- Carries the electronics in a sealed plastic box on an outdoor cart, so that they go in as one wired unit.
- Datum: centre of the box's underside; x along the box.
- Box: 256 × 168 inside. Corner posts fill everything beyond x = ±110 and y = ±66. Four floor pillars, 12 mm high with M4 threads, stand at (±112, ±55).
- Screw heads on the floor reach 10 mm high.
- Circuit board: 160 × 100, centred at x = 25, on 10 mm spacers, with M3 screws at x = −50, 25 and 100, y = ±45.
- Three cased units with 2 mm ears: M3 screws at x = −113 and −63, y = −42, 0 and 42. One gives off 4 W.
- Total under 0.4 kg, road shocks.
- Make 10 a year.

Everything screws on from above and nobody can reach a nut below once the plate is in, so the threads belong in the plate. At 3 mm it gives an M3 screw six pitches. Screw tips stand out about 1.4 mm at most, above the floor screws' heads.

It is laser cut from 5052-H32, then tapped. Aluminium also spreads the 4 W of the warm unit, which a plastic plate would not.

The size is 240 × 126 mm. That leaves 3 mm to the corner posts across the box and 8 mm to the walls along it, so the wired plate drops in straight.

Four 4.5 mm holes at 224 × 110 match the pillars. Twelve M3 threads follow the units: six for the board and two for each cased unit. The plate is anodised, with the threads masked.

The part in CadQuery (millimetres):

```python
"""Control chassis. z = 0 is the plate's underside, 12 mm above the box's."""

import cadquery as cq

CLEAR = {3: 3.4, 4: 4.5, 5: 5.5, 6: 6.6, 8: 9.0}
SHEET = 3
CHASSIS = (240, 126)
CHASSIS_HOLES = (224, 110)
BOARD_X = 25
BOARD_HOLES = (150, 90)
MODULES = {  # size, and places on a chassis plate: the first three on this one, the others on the power box's
    "Radio": ((40, 36, 18), [(-88, 42)]),
    "Tilt receiver": ((40, 36, 14), [(-88, 0)]),
    "Video link": ((40, 36, 22), [(-88, -42)]),
    "Wheel driver": ((80, 54, 36), [(54, -31), (54, 31)]),
    "Contactor": ((50, 40, 60), [(-32, -42)]),
    "Fuse block": ((90, 84, 24), [(-58, 21)]),
    "Converter": ((30, 40, 22), [(-92, -42)]),
}
MODULE_EAR = 5
SIDES = (-1, 1)


def span(size, middle=0):
    return middle - size / 2, middle + size / 2


def grid(x, y):
    return [(i * x / 2, j * y / 2) for i in SIDES for j in SIDES]


def module_screws(name):
    (length, _, _), places = MODULES[name]
    return [(x + s * (length / 2 + MODULE_EAR), y) for x, y in places for s in SIDES]


CONTROL_MODULES = ("Radio", "Tilt receiver", "Video link")
BOARD_FIXINGS = grid(*BOARD_HOLES) + [(0, y) for y in span(BOARD_HOLES[1])]
BOARD_SCREWS = [(BOARD_X + x, y) for x, y in BOARD_FIXINGS]
threads = BOARD_SCREWS + [p for name in CONTROL_MODULES for p in module_screws(name)]

result = (
    cq.Workplane("XY")
    .box(*CHASSIS, SHEET, centered=(True, True, False))
    .edges("|Z")
    .fillet(4)
    .faces(">Z")
    .workplane(origin=(0, 0, 0))
    .pushPoints(grid(*CHASSIS_HOLES))
    .hole(CLEAR[4])
    .faces(">Z")
    .workplane(origin=(0, 0, 0))
    .pushPoints(threads)
    .hole(3)
)
```
